On top of a pool cleaner a threaded neck, 67.2 mm across its crests, comes up through a 69 mm hole in the cover. Below the thread, level with the cover's top, the neck is 67.8 mm across. We need something to cover the gap and a moulding mark on the cover, 40 mm from the neck's axis, and to give the hose connection a clean edge. It lies on the cover's flat top, which is about 105 mm across. At the rear an air vent, 12 mm wide, cuts into that top from 48.4 mm off the neck's axis outward, and must stay open. A hand-tightened collar, 90 mm in diameter, comes down over the part and stops 2.5 mm above the cover. The cover's top is white ABS. There is no load beyond handling, but there is sun and chlorinated water, and the buyer may take the collar off and put it back. Make 150,000 a year.

With no load to carry, the ring only has to fit and last, so it is ABS like the cover. The grade must be UV-stabilised, as plain ABS yellows and turns brittle in the sun.

It is 2.5 mm thick and fills the space under the collar, which keeps it in place without screws or clips. The bore is 68.2 mm, 0.5 mm clear of the thread and 0.2 mm clear of the neck's foot all round, so it drops over the neck by hand and still covers the edge of the 69 mm hole. The outside is 102 mm. That shows as a 6 mm border round the collar and stays on the flat part of the cover, except at the vent. There it reaches 2.6 mm over the opening, and the air still gets out behind it, through the last 1.5 mm of the top and the cover's rear wall.

The upper outer edge is rounded to 1.8 mm, since fingers reach it when they turn the collar. The mould parts at the foot, where the line is hidden, and both walls have slight draft from there.

The part in CadQuery (millimetres):

```python
"""Trim ring, on the neck's axis; z is up from the pool floor, and the cover's flat top is at DOME_TOP (224)."""

import cadquery as cq

WALL = 2.5
DOME_TOP = 224
NECK_CREST = 33.6
RING_D = 102

ring = (
    cq.Workplane("XZ")
    .polyline([
        (NECK_CREST + 0.5, DOME_TOP),
        (RING_D / 2, DOME_TOP),
        (RING_D / 2 - 0.3, DOME_TOP + WALL),
        (NECK_CREST + 0.55, DOME_TOP + WALL),
    ])
    .close()
    .revolve(360, (0, 0, 0), (0, 1, 0))
    .faces(">Z")
    .edges(cq.selectors.RadiusNthSelector(-1))
    .fillet(1.8)
)

result = ring
```
